The fastest compound gear in a small servo's reduction takes the drive from the motor and passes it on. It runs on a fixed 1.5 mm steel pin. The motor's pinion has 8 teeth of module 0.3, 20 degrees, shifted +0.5, and stands 6.15 mm away; the ratio here is 4:1. On the other side, 6.6 mm away, is a 32-tooth wheel of module 0.3, 25 degrees, shifted -0.25, which must be driven at 2.67:1. That wheel is 1 mm wide and starts 1.1 mm above this gear's lower face. There is 2.45 mm of axial room. The gear reaches 7,500 rpm and carries up to 9.6 mN m at stall, lightly greased. Make 30,000 a year.

At 7,500 rpm on a plain pin, low friction matters more than strength, so the gear is acetal. The ratios give a 32-tooth wheel and a 12-tooth pinion.

The pinion carries the higher tooth load: 9.6/1.8 = 5.3 N on 1 mm of face. With a form factor of 0.33 that is about 54 MPa at stall, which acetal stands for short spells. The wheel sees only 2 N, and a 0.8 mm face is enough.

The gear is 2.35 mm long, which leaves 0.1 mm of the axial room free. The pinion is shifted +0.25, so 0.75 mm of material remains between its roots and the bore. I mould it in one piece, parted at the back of the wheel, and ream the bore to 1.51 mm, since a moulded bore would add runout to both meshes. A small countersink at the lower end leads it on to the pin.

The part in FreeCAD (millimetres):

```python
"""First gear."""

import math
import FreeCAD as App
import Part
from FreeCAD import Vector


class Teeth:
    def __init__(self, module, count, shift, trim, backlash, angle):
        self.module = module
        self.count = count
        self.shift = shift
        self.trim = trim
        self.backlash = backlash
        self.angle = angle


PLAY = 0.05  # at thrust faces
COVER_Z = 15.6
BACKLASH = 0.03
WHEEL_1 = Teeth(0.3, 32, 0.05, 0.05, BACKLASH, 20)
PINION_1 = Teeth(0.3, 12, 0.25, 0, BACKLASH, 25)
FACE_1 = 0.8
FACE_2 = 1
GEAR_GAP = 6 * PLAY  # between gears that pass each other: twice the end float on a pin, which has three thrust faces
WHEEL_1_Z = COVER_Z + GEAR_GAP
WHEEL_2_Z = WHEEL_1_Z + FACE_1 + GEAR_GAP
WHEEL_3_Z = WHEEL_2_Z + FACE_2 + GEAR_GAP
GEAR_BORE = 1.51
GEAR_SINK_D = 2


def polar(radius, degrees):
    return Vector(radius * math.cos(math.radians(degrees)), radius * math.sin(math.radians(degrees)), 0)


def tip_radius(teeth):
    return teeth.module * (teeth.count / 2 + 1 + teeth.shift - teeth.trim)


def root_radius(teeth):
    return teeth.module * (teeth.count / 2 - 1.25 + teeth.shift)


def gear_outline(teeth):
    """Involute teeth with full round roots, the first on +x."""
    pressure = math.radians(teeth.angle)
    pitch_r, step = teeth.module * teeth.count / 2, 360 / teeth.count
    base_r, tip_r, root_r = pitch_r * math.cos(pressure), tip_radius(teeth), root_radius(teeth)
    thickness = teeth.module * (math.pi / 2 + 2 * teeth.shift * math.tan(pressure)) - teeth.backlash / 2

    def half_angle(radius):
        roll = math.acos(min(base_r / radius, 1))
        return math.degrees(thickness / (2 * pitch_r) + math.tan(pressure) - pressure - math.tan(roll) + roll)

    def to_flank(radius):
        """From the middle of a gap at this radius: the distance to the flank, and the radius at which it is nearest. Inside the base circle the flank is radial."""
        gap = math.radians(step / 2 - half_angle(base_r))
        if radius * math.cos(gap) < base_r:
            return radius * math.sin(gap), radius * math.cos(gap)
        distance = base_r * math.radians(step / 2 - half_angle(radius))
        return distance, math.hypot(base_r, math.sqrt(radius**2 - base_r**2) - distance)

    # The root is one arc that touches the root circle and runs into both flanks without a corner
    round_r = 0
    for _ in range(20):
        round_r, foot_r = to_flank(root_r + round_r)
    start_r = max(base_r, foot_r)
    radii = [start_r + (tip_r - start_r) * (k / 6) ** 1.5 for k in range(7)]
    edges = []
    for k in range(teeth.count):
        middle = k * step
        for side in (-1, 1):
            flank = Part.BSplineCurve()
            flank.interpolate([polar(r, middle + side * half_angle(r)) for r in radii])
            edges.append(flank.toShape())
            if start_r > foot_r:
                edges.append(Part.LineSegment(polar(foot_r, middle + side * half_angle(foot_r)), polar(start_r, middle + side * half_angle(start_r))).toShape())
        edges.append(Part.Arc(*[polar(tip_r, middle + side * half_angle(tip_r)) for side in (-1, 0, 1)]).toShape())
        edges.append(Part.Arc(polar(foot_r, middle + half_angle(foot_r)), polar(root_r, middle + step / 2), polar(foot_r, middle + step - half_angle(foot_r))).toShape())
    return Part.Face(Part.Wire(Part.sortEdges(edges)[0]))


length = WHEEL_3_Z - WHEEL_1_Z - PLAY
wheel = gear_outline(WHEEL_1).extrude(Vector(0, 0, FACE_1))
pinion = gear_outline(PINION_1).extrude(Vector(0, 0, length))
gear = wheel.fuse(pinion).removeSplitter()

bore = Part.makeCylinder(GEAR_BORE / 2, length + 2, Vector(0, 0, -1))
sink = Part.makeCone(GEAR_SINK_D / 2, GEAR_BORE / 2, (GEAR_SINK_D - GEAR_BORE) / 2)
gear = gear.cut(bore).cut(sink)

result = gear
Part.show(result)
```
